Between two gears in a robot's wrist, this wheel passes the drive across a gap too wide for them to meet. They have 79 and 45 teeth of module 2, 20°, without profile shift, are 14 mm wide, and lie on opposite sides of it at 150 and 116 mm; it turns on one ball bearing, 20 × 42 × 12 mm, which must hold it in both directions along the axis. Counted from the plane where the gears' teeth begin, and where the bearing begins too, the housing wall is 12 mm behind and the cover's roof 18 mm ahead. From 45 mm off the wheel's axis outward, a gearbox and the heads of its screws stand only 2 mm behind. Each mesh carries up to 1.1 kN, in either direction, in oil at about 900 rpm; 600 a year are needed.

Both distances ask for the same wheel: 150 − 79 = 71 teeth, and 116 − 45 = 71. An idler's teeth are bent both ways in each turn, so it is hobbed from 16MnCr5 and case-hardened. With 12 mm of width, 1.1 kN makes a nominal 1,100 / (12 × 2) = 46 MPa. The tooth's form and the notch at its root raise that about fourfold, to some 180 MPa; case-hardened teeth bear over 500 MPa there, even when bent both ways.

A single bearing must locate the wheel, so its outer ring lies between a shoulder of 38 mm bore and a circlip. The bore is ground to 41.985 mm, a light press. The circlip's groove is 44.5 mm across and 1.85 mm wide.

Shoulder and groove don't fit within 12 mm beside the bearing, so a hub of 56 mm runs from 6 mm behind the teeth to 14 mm ahead. That stays 6 mm from the wall and 4 mm from the roof, and leaves 5.75 mm of steel outside the groove. With a radius of 28 mm it also passes the gearbox's screw heads by 17 mm; the teeth clear them by 2 mm, so nothing but the hub may stand out behind. The hub is far smaller than the tooth roots, so the hob runs out freely.

The part in CadQuery (millimetres):

```python
"""Idler."""

import math
import cadquery as cq


def polar(radius, angle):
    return radius * math.cos(math.radians(angle)), radius * math.sin(math.radians(angle))


class Gear:
    def __init__(self, module, teeth, wide, shift=0, thinned=0.06):
        self.module = module
        self.teeth = teeth
        self.wide = wide
        self.shift = shift
        self.thinned = thinned  # off each tooth, for backlash

    @property
    def tip(self):
        return self.module * (self.teeth / 2 + 1 + self.shift)


LEAD = 1  # lead-in chamfers
BREAK = 0.3  # off cut edges that a hand meets
TIGHT = 0.03  # on the diameter of a shaft that a bearing is pressed on; a bore that a bearing is pressed into takes half
IDLER = Gear(2, 71, 12)
IDLER_BEARING = (20, 42, 12)
IDLER_BORE = IDLER_BEARING[1] - TIGHT / 2
IDLER_HUB, IDLER_SHOULDER = (56, -6, 14), 38  # the outer ring lies between a shoulder and a circlip: diameter and ends of the hub; bore of the shoulder
IDLER_CLIP, IDLER_GROOVE = (36.3, 44.5, 1.75), 1.85  # DIN 472


def teeth(gear, bore):
    """A ring with involute teeth, 20 degrees, from z = 0 upward, with a tooth on X."""
    pitch, angle = gear.module * gear.teeth / 2, math.radians(20)
    base, root = pitch * math.cos(angle), gear.tip - 2.25 * gear.module
    thick = gear.module * (math.pi / 2 + 2 * gear.shift * math.tan(angle)) - gear.thinned

    def half(r):
        lean = math.acos(base / r)
        return math.degrees(thick / 2 / pitch + math.tan(angle) - angle - math.tan(lean) + lean)

    radii = [root + (gear.tip - root) * f for f in (0, 0.12, 0.35, 0.65, 1)]
    outline = cq.Workplane("XY")
    for k in range(gear.teeth):
        at = 360 * k / gear.teeth
        rise = [polar(r, at - half(r)) for r in radii]
        fall = [polar(r, at + half(r)) for r in reversed(radii)]
        outline = outline.lineTo(*rise[0]) if k else outline.moveTo(*rise[0])
        outline = (
            outline.spline(rise[1:], includeCurrent=True)
            .lineTo(*fall[0])
            .spline(fall[1:], includeCurrent=True)
        )
    return outline.close().moveTo(0, 0).circle(bore / 2).extrude(gear.wide)


def idler_profile(rim):
    """Without the circlip's groove."""
    (d, start, end), seat, lip = IDLER_HUB, IDLER_BORE / 2, IDLER_SHOULDER / 2
    return [
        (seat, start + LEAD),
        (seat + LEAD, start),
        (d / 2 - BREAK, start),
        (d / 2, start + BREAK),
        (d / 2, -LEAD),
        (d / 2 + LEAD, 0),
        (rim, 0),
        (rim, IDLER.wide),
        (d / 2 + LEAD, IDLER.wide),
        (d / 2, IDLER.wide + LEAD),
        (d / 2, end - BREAK),
        (d / 2 - BREAK, end),
        (lip, end),
        (lip, IDLER_BEARING[2]),
        (seat, IDLER_BEARING[2]),
    ]


hub = (
    cq.Workplane("XZ")
    .polyline(idler_profile(IDLER.tip - 2.5 * IDLER.module))
    .close()
    .revolve(360, (0, 0), (0, 1))
)
groove = cq.Workplane("XY").circle(IDLER_CLIP[1] / 2).extrude(-IDLER_GROOVE)

result = teeth(IDLER, IDLER_HUB[0] + 10).union(hub).cut(groove)
```
